- Fixed pivot on which a gripper's link swings above the palm plate.
- Datum: the palm's upper face, on the pivot's axis.
- Palm: aluminium, 1.9 mm thick, 3.1 mm hole. An M3 screw with a 5.7 mm head passes through everything.
- Link: aluminium, 2.28 mm thick, with a reamed 4.5 mm eye; its underside must run at 4.0 mm.
- The link must swing freely while the screw is fully tight.
- Load: about 220 N across the pivot at gripper stall; swings of 80°, without lubrication.
- Three in each gripper, 3,000 a year.

If the screw clamped the link directly, it would either bind or rattle. A shouldered sleeve takes the clamping instead. It is turned from brass C360, which cuts quickly, and nickel-plated.

The collar is 4.0 mm high and sets the link's level. Its 7 mm diameter leaves a ledge 1.25 mm wide under the eye. The journal is 4.43 mm across, so the eye has 0.07 mm of play. It is 2.45 mm long against 2.28 of link, which leaves 0.17 mm under the screw's head. That head, at 5.7 mm, covers the eye and keeps the link on.

At stall the bearing pressure is 220 / (4.43 × 2.28) = 22 MPa, at slow, short swings. The bore is 3.1 mm, like the palm's. A 0.2 mm chamfer leads the link on.

The model, in OpenSCAD:

```openscad
// Palm sleeve. z = 0 is the collar's top, where the link runs; the palm's upper face is at z = -4.

$fn = 96;

SHEET = 1.9;
SMALL_DISC_FACE = 5.9;
CRANK_Z = SMALL_DISC_FACE - SHEET;
EYE_D = 4.5;
PIVOT_HOLE = 3.1;
SLEEVE_D = EYE_D - 0.07;
SLEEVE_L = 2.45;
SLEEVE_COLLAR = 7;
SLEEVE_EDGE = 0.2;

// journal and collar: diameter and length of each.
module collared_sleeve(journal, collar, bore, edge) {
    rotate_extrude()
        polygon([
            [bore / 2, -collar[1]],
            [collar[0] / 2, -collar[1]],
            [collar[0] / 2, 0],
            [journal[0] / 2, 0],
            [journal[0] / 2, journal[1] - edge],
            [journal[0] / 2 - edge, journal[1]],
            [bore / 2, journal[1]]
        ]);
}

collared_sleeve([SLEEVE_D, SLEEVE_L], [SLEEVE_COLLAR, CRANK_Z], PIVOT_HOLE, SLEEVE_EDGE);
```
